Operator's panel on top of a cleaning robot, 1,000 a year.

- Datum: the hood's flat top face over the robot's middle; x left, y back, z up.
- The flat is an oval, about 498 wide and 660 long, centred at y −10. A lidar's housing stands in front of y −278.
- Touch screen, centred at y 150: front 227 × 145, standing 10.5 above its 2 mm mounting plate, which has holes at ±128 and ±55 from the centre. Its glass should lie level with the panel or just below. Its back and the heads of its screws go down through an opening in the hood, x ±138, y 85 to 215.
- Emergency stop button with a 22 mm body, struck hard by hand, and two 16 mm push buttons. Their bodies go down through an opening x ±95, y −160 to −35.
- The hood can be screwed through from below at (±105, −195), (±180, 0) and (±150, 190).
- Wiped wet; no screws may show.

The screen gives the height. Its mounting plate needs 2 mm, the body above it 10.5 mm and the glass half a millimetre of cover. With 2 mm of air over the hood that makes a panel 15 mm high.

In plan it is an oval, 424 mm wide and 570 mm long, which follows the flat and stops short of the lidar's housing. The rim is bevelled, so that a wet cloth runs off it. The joint round the screen is 0.5 mm wide on every side, and left open it would let water from the cloth run into the hood. So it is filled with neutral-cure silicone once the screen is screwed in, and the panel stays dry for a day while that cures. To change the screen, the silicone is cut through with a thin blade.

All screws come from below. Six bosses stand down to the hood's skin, cored for self-tapping screws, and four short ones carry the screen. The front four also help to prop the 3 mm top when somebody hits the stop button, but they stand too far from it to do so alone. That button sits alone on the middle line at y −131, and the two keys lie to its right.

The bosses nearest to the stop button are 123 mm away. A hard blow, taken as 300 N, would bend a 3 mm disc of that radius to about 60 MPa, and ABS yields near 40. So the top has two ribs under it, 12 mm deep, at x ±22 from y −175 to −20. They are 1.8 mm thick at the root, thin enough not to leave sink marks above, and 1.6 mm at the foot. They stand on the hood in front of and behind the buttons' opening, which leaves 125 mm free. Each takes half the blow, 29 mm from the opening's front edge: 150 × 29 × 96 / 125 = 3,340 N mm. With the 33 mm of top beside the button's hole as its flange, the rib is bent to about 33 MPa.

ABS, injection moulded: bosses, ribs, openings and rim all draw straight up, so the mould needs no slides.

CAD program (build123d, mm):

```python
"""Control panel. Here z counts from the floor: the hood's flat top face, the brief's datum, lies at z 1022."""

import functools
import math
from build123d import *
from build123d.topology import SkipClean

CUT = Mode.SUBTRACT
SIDES = (-1, 1)  # right, left
UP = (0, 0, 1)
DOWN = (0, 0, -1)
BACK = (0, 1, 0)
LEFT = (1, 0, 0)


def level(z):
    """Sketch plane with x and y, at height z."""
    return Plane.XY.offset(z)


def facing(at, way, x_dir=None):
    """A place whose z points along way."""
    way = Vector(way).normalized()
    return Location(Plane(origin=at, x_dir=x_dir or (BACK if abs(way.X) > 0.999 else Vector(LEFT) - way * way.X), z_dir=way))


def oblong(x0, x1, y0, y1, r=0):
    return [(x0, y0, r), (x1, y0, r), (x1, y1, r), (x0, y1, r)]


def rounded(before, corner, after, grow=0):
    """Start, middle and end of the round at a corner (u, v, radius), moved to the right of the way by grow."""
    p = Vector(*corner[:2])
    a, b = (p - Vector(*before[:2])).normalized(), (Vector(*after[:2]) - p).normalized()
    turn = math.atan2(a.cross(b).Z, a.dot(b))
    p += Vector(a.Y + b.Y, -a.X - b.X) * (grow / (1 + a.dot(b)))
    radius = max(corner[2] + grow * math.copysign(1, turn), 0.5) if len(corner) > 2 and corner[2] else 0
    leg = radius * abs(math.tan(turn / 2))
    return p - a * leg, p + (b - a).normalized() * (radius / math.cos(turn / 2) - radius) if leg else p, p + b * leg


def figure(corners, plane=Plane.XY, grow=0):
    """A sketch through corners (u, v) or (u, v, radius), larger all round by grow."""
    if sum(p[0] * q[1] - q[0] * p[1] for p, q in zip(corners, [*corners[1:], corners[0]])) < 0:
        corners = corners[::-1]
    rounds = [rounded(corners[k - 1], c, corners[(k + 1) % len(corners)], grow) for k, c in enumerate(corners)]
    edges = []
    for (start, middle, end), following in zip(rounds, [*rounds[1:], rounds[0]]):
        edges += [Edge.make_three_point_arc(start, middle, end)] if (end - start).length > 1e-6 else []
        edges += [Edge.make_line(end, following[0])] if (following[0] - end).length > 1e-6 else []
    return plane * Face(Wire(edges))


def slab(corners, plane, amount, mode=Mode.ADD, grow=0):
    extrude(figure(corners, plane, grow), amount, dir=plane.z_dir, mode=mode)


def block(x0, x1, y0, y1, z0, z1, r=0, mode=Mode.ADD):
    slab(oblong(*sorted((x0, x1)), *sorted((y0, y1)), r), level(z0), z1 - z0, mode)


def rod(at, way, d, length, end_d=None):
    """A cylinder, or a cone that ends at end_d, from a point along way."""
    plane = Plane(facing(at, way))
    return Solid.make_cone(d / 2, end_d / 2, length, plane) if end_d else Solid.make_cylinder(d / 2, length, plane)


def pegs(points, way, d, length, mode=Mode.ADD, end_d=None):
    add([rod(p, way, d, length, end_d) for p in points], mode=mode)


def holes(points, way, d, depth, end_d=None):
    pegs(points, way, d, depth, CUT, end_d)


def both(points):
    """The points on the left and their mirror images on the right."""
    return [(side * p[0], *p[1:]) for p in points for side in SIDES]


FULLNESS = 2.15  # 2 would be an ellipse


def sculpted(build):
    """Marks a lofted shape: it is built once, and its curved faces and edges are left unmerged."""

    @functools.cache
    @functools.wraps(build)
    def built(*sizes):
        before, SkipClean.clean = SkipClean.clean, False
        try:
            return build(*sizes)
        finally:
            SkipClean.clean = before

    return built


def reach(angle, a, b, n=FULLNESS):
    """Radius of a full oval, at an angle from the nose."""
    return (abs(math.sin(angle) / a) ** n + abs(math.cos(angle) / b) ** n) ** (-1 / n)


def oval(z, a, b, centre=0, n=FULLNESS):
    angles = [math.pi + math.tau * k / 32 for k in range(32)]
    points = [Vector(reach(t, a, b, n) * math.sin(t), centre - reach(t, a, b, n) * math.cos(t), z) for t in angles]
    return Wire([Edge.make_spline(points, periodic=True, parameters=list(range(33)))])


def barrel(rows, a, b, wall=0, centre=0, n=FULLNESS, ruled=True):
    """A loft of ovals through rows of (z, more width, more length), less a wall."""
    line = [(r[2], r[0]) for r in rows]
    line = [(2 * line[0][0] - line[1][0], 2 * line[0][1] - line[1][1]), *line, (2 * line[-1][0] - line[-2][0], 2 * line[-1][1] - line[-2][1])]
    moved = [rounded(*line[k : k + 3], -wall)[0] for k in range(len(rows))]
    return Solid.make_loft([oval(p.Y, a + r[1] + p.X - r[2], b + p.X, centre, n) for r, p in zip(rows, moved)], ruled)


HOOD_WALL = 3
DECK_Z = 1022
PANEL_W, PANEL_L, PANEL_Y, PANEL_Z = 212, 285, 20, 1037
PANEL_SCREWS = both([(105, -195, DECK_Z), (180, 0, DECK_Z), (150, 190, DECK_Z)])
SCREEN_Y, SCREEN_W, SCREEN_L = 150, 228, 146
SCREEN_SCREWS = both([(128, SCREEN_Y + side * 55, PANEL_Z - 11) for side in SIDES])
STOP_BUTTON = (0, -131, PANEL_Z)
KEYS = [(-72, -118, PANEL_Z), (-60, -55, PANEL_Z)]
STOP_RIBS = [oblong(side * 22 - 0.8, side * 22 + 0.8, -175, -20) for side in SIDES]  # they stand on the hood in front of and behind the buttons' opening


def panel_body(wall=0):
    with BuildPart() as body:
        add(barrel([(DECK_Z - 10, 1, 1), (PANEL_Z - 3, 0, 0), (PANEL_Z + 4, -7, -7)], PANEL_W, PANEL_L, wall, PANEL_Y))
        split(bisect_by=level(PANEL_Z - wall), keep=Keep.BOTTOM)
    return body.part


@sculpted
def make_control_panel():
    with BuildPart() as panel:
        add(panel_body())
        add(panel_body(HOOD_WALL), mode=CUT)
        split(bisect_by=level(DECK_Z))
        pegs(PANEL_SCREWS, UP, 8, PANEL_Z - DECK_Z - 2, end_d=8.5)
        holes(PANEL_SCREWS, UP, 3.4, PANEL_Z - DECK_Z - 2.5, 3.2)
        pegs(SCREEN_SCREWS, UP, 6, 9, end_d=6.4)
        holes(SCREEN_SCREWS, UP, 2.3, 8.5)
        for rib in STOP_RIBS:  # they prop the top against a blow on the stop button
            loft([figure(rib, level(z), grow) for z, grow in ((DECK_Z, 0), (PANEL_Z - 2, 0.1))], ruled=True)
        block(-SCREEN_W / 2, SCREEN_W / 2, SCREEN_Y - SCREEN_L / 2, SCREEN_Y + SCREEN_L / 2, DECK_Z, PANEL_Z + 1, 6, CUT)  # the joint round the screen is filled with silicone
        holes([STOP_BUTTON], DOWN, 22.3, 4)
        holes(KEYS, DOWN, 16.2, 4)
    return panel.part


result = make_control_panel()
```
